An overhung spindle passes through a vacuum chamber's rear plate. Design the housing for its seal and bearings.

Datum: the plate's outer face; z runs rearward, in mm.

- Plate: recess 100 across, 5 deep, round an 80 hole. Vacuum lies beyond; the joint must seal.
- Magnetic-fluid seal: 85 across, z -5 to 35, sealed by O-rings on its outside. A smaller rim reaches z 37.7.
- Front bearing 6010 (80 × 16): z 38 to 54, free to float 0.3 each way.
- Rear bearing 6009 (75 × 16): z 164 to 180, held endways.
- Motor lantern behind: seats at z 177, centred in its 92 recess, 3 deep, whose floor clamps the rear bearing.
- A load of up to 65 kg hangs 441 in front of the front bearing: 2.9 kN on that one, 2.2 kN on the rear. Air pushes the shaft inward with 250 N.
- Room: 95 round the axis.
- 60 a year.

Seal and both bearings must share one axis, so one piece holds them all. It is turned from hollow 304 bar, which needs no coating where it meets the vacuum, and both bearing seats are ground in line.

The front seat is 80 mm and ends at z 54.3, which gives the ring its 0.3 mm of float as the shaft warms. Between the seats the bore narrows to 69 mm. Its rear shoulder, at z 164, takes the 250 N of air load.

A spigot of 99.95 mm centres the housing in the plate. It is 4.5 mm long in the 5 mm recess, so the flange seats first. A groove 3.8 mm deep in the flange squeezes a 5 mm O-ring by 24%, inside the six M10 screws. The flange is 175 mm across, 7.5 mm inside the room given.

The rear end stops at z 179.6, so the lantern's floor presses on the bearing and not on the housing. The 120 mm body has metal for four M6 threads outside the bearing.

CAD program (FreeCAD, mm):

```python
"""Bearing housing. Both outer rings slip in: the lantern clamps the rear one on its shoulder, and the front one floats."""

import math
import FreeCAD as App
import Part
from FreeCAD import Vector


def circle(across, count, start=0):
    turns = [math.radians(start + 360 * k / count) for k in range(count)]
    return [(across / 2 * math.cos(a), across / 2 * math.sin(a)) for a in turns]


UP = Vector(0, 0, 1)
DOWN = Vector(0, 0, -1)
CLEAR = {3: 3.4, 4: 4.5, 5: 5.5, 6: 6.6, 8: 9, 10: 11, 12: 13.5}  # clearance holes
BEARING = {6004: (20, 42, 12, 27), 6206: (30, 62, 16, 40.2), 6009: (45, 75, 16, 54.6), 6010: (50, 80, 16, 59.6)}  # bore, outside, width, inner ring
SLIP = 0.05
HOUSING_FLANGE, HOUSING_FLANGE_T, HOUSING_D, HOUSING_L, HOUSING_SPIGOT = 175, 18, 120, 180, 100
HOUSING_BOLTS = circle(150, 6, 30)
LANTERN_BOLTS = circle(106, 4, 45)
SEAL_D = 85
SEAL_Z = (-5, 35)
HOUSING_GROOVE = (125, 112, 3.8)
HOUSING_BORE = 69
MAIN_BEARING_ZS = (38, HOUSING_L - BEARING[6009][2])
LANTERN_RECESS, SPIGOT_RELIEF = (92, 3), 0.4  # the housing's spigot centres the lantern, and ends short of the recess's floor
LANTERN_Z = HOUSING_L - LANTERN_RECESS[1]
MAIN_FLOAT = 0.3  # the front outer ring's play to the housing's shoulder, and to the rim of the seal


def half_section(outside, inside):
    """Half the section of a turned piece, from steps (diameter, from, to) that rise along z."""
    points = [Vector(d / 2, 0, z) for d, *ends in outside for z in ends]
    points += [Vector(d / 2, 0, z) for d, *ends in inside for z in ends][::-1]
    return Part.Face(Part.makePolygon(points + points[:1]))


def drill(piece, points, z, d, depth):
    """Holes into the face that looks up at height z."""
    return piece.cut([Part.makeCylinder(d / 2, depth, Vector(x, y, z), DOWN) for x, y in points])


def rims(piece, *circles):
    """The round edges about z that have these diameters and heights."""
    return [edge for edge in piece.Edges if isinstance(edge.Curve, Part.Circle) for d, z in circles
            if abs(2 * edge.Curve.Radius - d) + (edge.Curve.Center - Vector(0, 0, z)).Length < 0.001]


def sleeve(outside, bore, length):
    return Part.makeCylinder(outside / 2, length).cut(Part.makeCylinder(bore / 2, length))


start, (front, rear), (_, race, wide, _) = SEAL_Z[0] + 0.5, MAIN_BEARING_ZS, BEARING[6010]
end = HOUSING_L - SPIGOT_RELIEF
section = half_section([(HOUSING_SPIGOT - SLIP, start, 0), (HOUSING_FLANGE, 0, HOUSING_FLANGE_T), (HOUSING_D, HOUSING_FLANGE_T, LANTERN_Z), (LANTERN_RECESS[0] - SLIP, LANTERN_Z, end)],
                       [(SEAL_D, start, SEAL_Z[1]), (race, SEAL_Z[1], front + wide + MAIN_FLOAT), (HOUSING_BORE, front + wide + MAIN_FLOAT, rear), (BEARING[6009][1], rear, end)])
housing = section.revolve(Vector(0, 0, 0), UP, 360)
housing = housing.makeChamfer(1.5, rims(housing, (SEAL_D, start)))
housing = housing.makeChamfer(1, rims(housing, (race, SEAL_Z[1]), (BEARING[6009][1], end), (HOUSING_SPIGOT - SLIP, start), (HOUSING_FLANGE, 0), (HOUSING_FLANGE, HOUSING_FLANGE_T)))
housing = housing.makeChamfer(0.5, rims(housing, (LANTERN_RECESS[0] - SLIP, end)))
housing = housing.cut(sleeve(*HOUSING_GROOVE))
housing = drill(housing, HOUSING_BOLTS, HOUSING_FLANGE_T, CLEAR[10], HOUSING_FLANGE_T)
housing = drill(housing, LANTERN_BOLTS, LANTERN_Z, 6, 18)

result = housing
Part.show(result)
```
